The dust bin lifts out of the robot's top and must hold 180 ml, with the fill visible. Datum: robot centre at floor, y rearward, z up.

It stands at z 23 in a well whose guide ribs leave x ±56.95 and y −31.45 to 35.95 at z 57, and close in by 1° downward. Dirt enters from below through 42 × 12 at (0, −18); air leaves through the well's rear wall between z 32 and 57, x ±38. Inside, ahead of the outlet, go a filter of 84 × 42 × 10 with a gasket squeezed to 1.45, and a 1.5 screen on its front, with a runner down each side that grows from nothing at the foot to 1.1 at the top and wedges the filter onto its gasket. All three go in from above.

A rubber flap, 0.5 thick, covers the inlet; it has 2.6 holes at y −8, x 0 and ±14. The lid closes on the rim at z 68, and its latches hook in at z 57, y −3, reaching x ±57.8. Suction 1.5 kPa. We make 100,000 a year.

Seeing the fill decides the material: a transparent grade of ABS, injection moulded with 2.4 walls and 1° of draft, which also lets the bin drop easily into its well.

The inlet rises inside as a chimney to z 47, so dust on the floor of the bin cannot fall back out. The flap closes its top. It is held by three moulded studs, whose ends are melted into 4.6 mm heads.

Upright guides take screen, filter and gasket from above and keep them against the rear wall, round a 76 × 25 outlet. What remains holds about 220 ml brim-full.

On each side three short ribs stand out 1.5 below the rim and end at z 57, where the latches catch. Rounded inside corners let the dust slide out.

The part in build123d (millimetres):

```python
"""Bin."""

import math
from build123d import *

WALL = 3
MEDIUM = 2.4
DRAFT = 1
RIB_DRAFT = 0.6
PLATE_Z = 20
LEDGE = PLATE_Z + WALL
RIB = 1.6
MOUTH_Y = -18
THROAT_L = 42
THROAT_W = 12
BIN_X, BIN_Y0, BIN_Y1, BIN_Z0, BIN_Z1, CHIMNEY_Z = 57, -31.5, 36, LEDGE, 68, 47
BIN_WELL_Z = 57
SQUEEZED = 1.45
GRIP_Y = -3
LATCH_Z = 57
FILTER_L = 84
FILTER_T = 10
SCREEN_T = 1.5
PORT_X = 38
PORT_Z = 32
FLAP_PEGS = [(x, MOUTH_Y + 10) for x in (-14, 0, 14)]
FLAP_T = 0.5
STUD_D = 2.4


def lean(height, angle=DRAFT):
    return height * math.tan(math.radians(angle))


def rect(x0, x1, y0, y1, r=0):
    with BuildSketch() as outline:
        with Locations(((x0 + x1) / 2, (y0 + y1) / 2)):
            RectangleRounded(abs(x1 - x0), abs(y1 - y0), r) if r else Rectangle(abs(x1 - x0), abs(y1 - y0))
    return outline.sketch


def oblong(length, width, r=0, x=0, y=0):
    return rect(x - length / 2, x + length / 2, y - width / 2, y + width / 2, r)


def discs(points, d):
    with BuildSketch() as outline:
        with Locations(*points):
            Circle(d / 2)
    return outline.sketch


def poly(points, r=0):
    turning = sum(a[0] * b[1] - a[1] * b[0] for a, b in zip(points, [*points[1:], points[0]]))
    with BuildSketch() as outline:
        Polygon(*(points if turning > 0 else points[::-1]), align=None)
        if r:
            fillet(outline.vertices(), r)
    return outline.sketch


def paired(outline):
    return [outline, outline.mirror(Plane.YZ)]


def drafted(outline, z0, z1, angle=DRAFT):
    """Solids that have this outline at z0 and narrow toward z1."""
    solids = []
    for face in [f for part in (outline if isinstance(outline, list) else [outline]) for f in part.faces()]:
        solid = Solid.extrude(face.moved(Location((0, 0, z0))), Vector(0, 0, z1 - z0))
        if angle:
            solid = solid.draft([f for f in solid.faces() if abs(f.normal_at().Z) < 0.5], Plane((0, 0, z0), z_dir=(0, 0, z1 - z0)), angle)
        solids.append(solid)
    return solids


def rounded(outline, z0, z1, angle, r):
    """The same, with their edges at z1 rounded."""
    return [solid.fillet(r, solid.edges().filter_by_position(Axis.Z, z1 - 0.01, z1 + 0.01)) for solid in drafted(outline, z0, z1, angle)]


def roots(part, z):
    """The edges at which walls stand on the faces at this height."""
    walls = [face for face in part.faces() if abs(face.normal_at().Z) < 0.5]
    floors = part.faces().filter_by(Axis.Z).filter_by_position(Axis.Z, z - 0.01, z + 0.01)
    return [edge for floor in floors for wall in walls if (wall.center().Z - z) * floor.normal_at().Z > 0 for edge in set(wall.edges()) & set(floor.edges())]


def footed(walls, z, r, way=1):
    """Walls from this height up (way 1) or down (-1), each with a fillet round its root."""
    floor = drafted(oblong(400, 400), z, z - 10 * way, 0)[0]
    stood = [wall + floor for wall in walls]
    return [solid.fillet(r, roots(solid, z)) - floor for solid in stood]


def pad(outline, z0, z1, angle=0):
    add(drafted(outline, z0, z1, angle))


def pocket(outline, z0, z1, angle=0):
    add(drafted(outline, z0, z1, angle), mode=Mode.SUBTRACT)


def hole(points, d, mouth, end, angle=0):
    """Round holes, d across at their end."""
    pocket(discs(points, d), end, mouth, -angle)


def bin_outline(more=0):
    return rect(-BIN_X - more, BIN_X + more, BIN_Y0 - more, BIN_Y1 + more, 5 + more)


def bin_back(inward, z):
    """A plane parallel to the bin's leaning back wall, with z pointing out of it and y up."""
    return Plane((0, BIN_Y1 - inward - lean(BIN_Z1 - z), z), x_dir=(-1, 0, 0), z_dir=(0, 1, -lean(1)))


def screen_front(z):
    """The y of the screen's front face, ahead of the filter and its squeezed gasket."""
    return bin_back(MEDIUM + SQUEEZED + FILTER_T + SCREEN_T, z).origin.Y


staked = True

floor, back = BIN_Z0 + MEDIUM, BIN_Y1 - MEDIUM
chimney = lambda more: rect(-THROAT_L / 2 - more, THROAT_L / 2 + more, MOUTH_Y - THROAT_W / 2 - more, MOUTH_Y + THROAT_W / 2 + more, 3 + more)
with BuildPart() as tub:
    add(rounded(bin_outline(), BIN_Z1, BIN_Z0, DRAFT, MEDIUM))
    pad([oblong(2 * BIN_X + 3, RIB, y=GRIP_Y + y) for y in (-4.5, 0, 4.5)], BIN_Z1, LATCH_Z, RIB_DRAFT)  # the lid's latches catch under these
    pocket(bin_outline(-MEDIUM), BIN_Z1, floor, DRAFT)

    # chimney, with three posts that carry the flap
    pad(chimney(2.2), floor, CHIMNEY_Z, RIB_DRAFT)
    fillet(roots(tub.part, floor), 1)
    pad([rect(x - 2.2, x + 2.2, y - 2.6, y + 2.4) for x, y in FLAP_PEGS], CHIMNEY_Z, floor, -RIB_DRAFT)
    hole(FLAP_PEGS, 2, BIN_Z0, CHIMNEY_Z - 2, 0.5)
    head, high = 4.6, 1
    pad(discs(FLAP_PEGS, STUD_D), CHIMNEY_Z, CHIMNEY_Z + FLAP_T + high * (1 if staked else (head / STUD_D) ** 2), 0 if staked else RIB_DRAFT)
    if staked:
        pad(discs(FLAP_PEGS, head), CHIMNEY_Z + FLAP_T, CHIMNEY_Z + FLAP_T + high)
    pocket(chimney(0), BIN_Z0, CHIMNEY_Z, RIB_DRAFT)

    # guides of the screen and filter, and the outlet behind them
    x, y = FILTER_L / 2 + 0.15, screen_front(floor) - 0.05
    guide = poly([(x, back + 1), (x, y), (x - 3, y), (x - 3, y - 2.2), (x + 2.2, y - 2.2), (x + 2.2, back - 1.6), (x + 4.8, back + 1)])
    pad(paired(guide), floor, BIN_Z1 - 4, RIB_DRAFT)
    add([solid & drafted(rect(-BIN_X, BIN_X, y, back), floor, BIN_Z1, 0)[0] for solid in footed(drafted(paired(rect(x, x + 2.2, 0, BIN_Y1)), floor, floor + 2, RIB_DRAFT), floor, 0.9)])
    with Locations(bin_back(0, (PORT_Z + BIN_WELL_Z) / 2)):
        pocket(oblong(2 * PORT_X, BIN_WELL_Z - PORT_Z, 3), -MEDIUM - 0.2, 0.2, -3)

result = tub.part
```
